- Brings torque from a gearmotor's shaft to a track sprocket that has its own bearings. It must carry no side load.
- Datum: the gearbox's front face, z outward along the shaft.
- Shaft: 6 mm round with a flat 2.5 mm from the axis, from z = 7 to its end at z = 22. The gearbox's boss ends at z = 6.
- Driven end: a hexagonal socket 10.1 mm across flats, from z = 33 to its closed end at z = 40.
- Between them it turns inside a fixed bore of 12.1 mm.
- The two axes may lie 0.05 mm apart.
- Torque: 1.2 N·m steady, 2.1 N·m at peak, in both directions.
- It has to go in from the outer end after the motor is mounted. Damp, with some grit.
- Yearly need: 40.

A rigid coupling would force the two axes into line and load the gearbox. A loose one avoids that: a hexagon bar with a D-shaped bore, free by 0.1 mm at both ends.

Bar of 10 mm across flats fits the socket as bought, and its corners, 11.55 mm across, clear the 12.1 mm bore. So the outside needs no machining. The bar is sawn to 32 mm, drilled, and broached right through to a 6.1 mm D. The D stops where the shaft's flat begins, at z = 7. With 33 mm from there to the socket's end it can float 1 mm and never jams endwise.

Set 0.5 mm off the socket's end, it holds 14.5 mm of the shaft's flat and 6.5 mm of the socket. At 2.1 N·m the pressure at the flat's edge is about 3 x 2,100/(14.5 x 1.66²) = 160 MPa. Stainless 303 takes that, and doesn't rust onto the shaft.

CAD program (build123d, mm):

```python
"""Quill. z = 0 is its inner end, which sits 7.5 mm out from the gearbox's front face."""

from build123d import *

SHAFT_D = 6
SHAFT_FLAT = 2.5
QUILL = 10
QUILL_L = 32
QUILL_PLAY = 0.1


def hexagon(across, z=0):
    with BuildSketch(Plane.XY.offset(z)) as shape:
        RegularPolygon(across / 2, 6, major_radius=False)
    return shape.sketch


def quill_bore():
    with BuildSketch() as section:
        Circle((SHAFT_D + QUILL_PLAY) / 2)
        with Locations((SHAFT_FLAT + QUILL_PLAY / 2, 0)):
            Rectangle(SHAFT_D, SHAFT_D, align=(Align.MIN, Align.CENTER), mode=Mode.SUBTRACT)
    return section.sketch


with BuildPart() as quill:
    extrude(hexagon(QUILL), QUILL_L)
    extrude(quill_bore(), QUILL_L, mode=Mode.SUBTRACT)

result = quill.part
```
